A 16 mm PVC-sheathed power cable leaves a rackmount battery case through its rear panel, and this piece holds it there against a 100 N outward pull and protects it from the sheet's edge. From the opening's centre on the panel's inner face (mm), the opening is 23 wide and 26.5 high with round ends, the panel is 1.2 thick, and four M3 screws pass at 16.6 to either side and 14.1 above and below. They draw up a clamp plate, 44 x 39 with a 23 hole, from inside the case. Indoor use, 0 to 40 °C; 2,000 a year.

The pull has to pass from the cable's sheath to the panel without a loose grip, so I mould the bush straight onto the cable, in PVC like the sheath. It covers about 20 mm of cable. At 100 N that is 0.1 MPa of shear on the joint, which still needs a pull test.

A flange 43 x 38 and 3 thick sits behind the panel and cannot pass the opening. The nose, 22.5 x 26, fills the opening and stands 5 proud, with its outer edge rounded by 1.5. A round tail, 22 across and 11 long, goes through the clamp plate and supports the cable inside.

The mould parts along the cable. Closed screw holes would lie across its pull and need slides, so the screws get slots open to the flange's sides. Nose and tail taper by 2 degrees, the flange's edges by 0.6.

CAD program (CadQuery, mm):

```python
"""Cable bush. Moulded over the cable, and drafted from x = 0. The flange's face lies on z = 0, the nose looks along -z."""

import cadquery as cq

T = 1.2
M3_CLEAR = 3.4
BUSH_W = 22.5
BUSH_H = 26
BUSH_OUT = 5
CABLE_D = 16
BUSH_SCREWS = [(sx * 16.6, sz * 14.1) for sx in (-1, 1) for sz in (-1, 1)]
BUSH_FLANGE = (43, 38, 3)
BUSH_TAIL_D = 22
BUSH_TAIL_L = 11
DRAFT = 0.6

w, h, t = BUSH_FLANGE
nose, tail = -BUSH_OUT - T, t + BUSH_TAIL_L


def drafted(low, high):
    """A block from low to high in z, drafted both ways from x = 0."""
    return (
        cq.Workplane("YZ")
        .center(0, (low + high) / 2)
        .rect(h, high - low)
        .extrude(w / 2, taper=DRAFT)
        .mirror("YZ", union=True)
    )


bush = (
    cq.Workplane("XY", origin=(0, 0, t / 2))
    .slot2D(BUSH_H, BUSH_W, 90)
    .extrude(nose - t / 2, taper=2)
    .faces("<Z")
    .edges()
    .fillet(1.5)
)
bush = bush.union(
    cq.Workplane("XY", origin=(0, 0, t / 2))
    .circle(BUSH_TAIL_D / 2)
    .extrude(tail - t / 2, taper=2)
)
bush = bush.intersect(drafted(nose, tail)).union(drafted(0, t))  # the ends' draft, then the flange
bush = bush.cut(
    cq.Workplane("XY", origin=(0, 0, nose)).circle(CABLE_D / 2).extrude(tail - nose)
)
bush = bush.cut(  # open slots for the screws
    cq.Workplane("XY")
    .pushPoints([(w / 2 if x > 0 else -w / 2, y) for x, y in BUSH_SCREWS])
    .slot2D(w - 2 * abs(BUSH_SCREWS[0][0]) + M3_CLEAR, M3_CLEAR)
    .extrude(t)
)

result = bush
```
